A tail skid hangs from the craft on two steel struts. This piece joins one strut to the side of a 40 mm square rail.

Use the point where the strut's axis meets the rail's underside as datum. The rail rises 5 degrees toward the tail. The strut, a 42CrMo4 tube 20 mm across with a 2 mm wall, leads down and aft at 46.5 degrees below level. It may begin 29 mm from the datum, with a 4 mm end cap above it. In the rail's side are two M10 threads on its centre line, 60 mm ahead of the datum and 40 mm behind it, measured level.

A hand pulling 200 N at the skid's tip puts up to about 75 N m of sideways bending or 100 N m of twist into the joint, depending on its direction. Six a year, outdoors on dry days.

The strut is to be welded, so I stay with its steel, 42CrMo4, preheated for the weld. A flat plate against the rail's side reaches both screws and the strut without a bend, and laser cutting gives its odd outline for nothing extra.

A slot 20.2 mm wide takes the strut in the plate's own plane, with a weld along both edges. It starts 25 mm from the datum, which leaves room for the end cap.

Sideways load and twist set the thickness. At the slot's foot the plate is 102 mm wide, of which the slot leaves 82 mm to carry the load. With 4 mm, bending gives 75,000 / (82 × 4² / 6) = 343 MPa. Twist gives 100,000 / (82 × 4² / 3) = 229 MPa of shear, which counts as 396 MPa. My limit is 390 MPa, so 4 mm would miss it by 6 MPa in twist. The plate is therefore 5 mm thick; bending then gives 220 MPa, and twist counts as 253 MPa. The screws get 11 mm holes, and the corners are rounded to 8 mm.

CAD program (build123d, mm):

```python
"""Skid lug."""

import math
from functools import cache
from build123d import *

Y = Vector(0, 1, 0)
Z = Vector(0, 0, 1)
CLEAR = {3: 3.4, 4: 4.5, 5: 5.5, 6: 6.6, 8: 9, 10: 11}  # ISO 273 clearance holes
WELD_GAP = 0.2


def cos(a):
    return math.cos(math.radians(a))


def tan(a):
    return math.tan(math.radians(a))


STATION_X = 2100
SQUARE = (40, 40, 1.5)
BEAM = (80, 120, 2)
HALF = SQUARE[0] / 2
BEAM_OUT = STATION_X + BEAM[0] / 2
TAIL_RAIL_Z = 660
TAIL_RISE = 5
SKID_STRUT_TUBE = (20, 2)
SKID_X = 3230
SKID_Z = 130
SKID_ROOT_X = 2700
SKID_LUG = [(85, -24), (85, 24), (12, 72), (-80, -38), (-56, -58)]  # along and across the strut, from the rail's underside
SKID_LUG_T, SKID_LUG_NOTCH, SKID_SCREW_X = 5, 25, (2640, 2740)  # twist sets the thickness
GUSSET_R = 8


def on_rail(x, above=0):
    return Vector(x, 0, TAIL_RAIL_Z + (x - BEAM_OUT) * tan(TAIL_RISE) + above / cos(TAIL_RISE))


SKID_AT, SKID_ROOT = Vector(SKID_X, 0, SKID_Z), on_rail(SKID_ROOT_X, -HALF)
SKID_WAY = (SKID_AT - SKID_ROOT).normalized()
SKID_PLANE = Plane(SKID_ROOT + Y * SKID_LUG_T / 2, x_dir=SKID_WAY, z_dir=-Y)


def plate(corners, thickness, radius, holes=()):
    """A flat piece on z = 0 with rounded corners; holes are (x, y, diameter)."""
    with BuildPart() as flat:
        with BuildSketch() as outline:
            with BuildLine():
                Polyline(*corners, close=True)
            make_face()
            if radius:
                fillet(outline.vertices(), radius)
            for x, y, d in holes:
                with Locations((x, y)):
                    Circle(d / 2, mode=Mode.SUBTRACT)
        extrude(amount=thickness, dir=Z)
    return flat.part


def sized(points, d):
    return [(x, y, d) for x, y in points]


@cache
def make_skid_lug():
    """The strut is welded into its notch."""
    screws = [tuple(SKID_PLANE.to_local_coords(on_rail(x)))[:2] for x in SKID_SCREW_X]
    with BuildPart() as lug:
        add(plate(SKID_LUG, SKID_LUG_T, GUSSET_R, sized(screws, CLEAR[10])))
        with Locations((SKID_LUG_NOTCH, 0)):
            Box(SKID_LUG[0][0], SKID_STRUT_TUBE[0] + WELD_GAP, SKID_LUG_T, align=(Align.MIN, Align.CENTER, Align.MIN), mode=Mode.SUBTRACT)
    return lug.part


result = make_skid_lug()
```
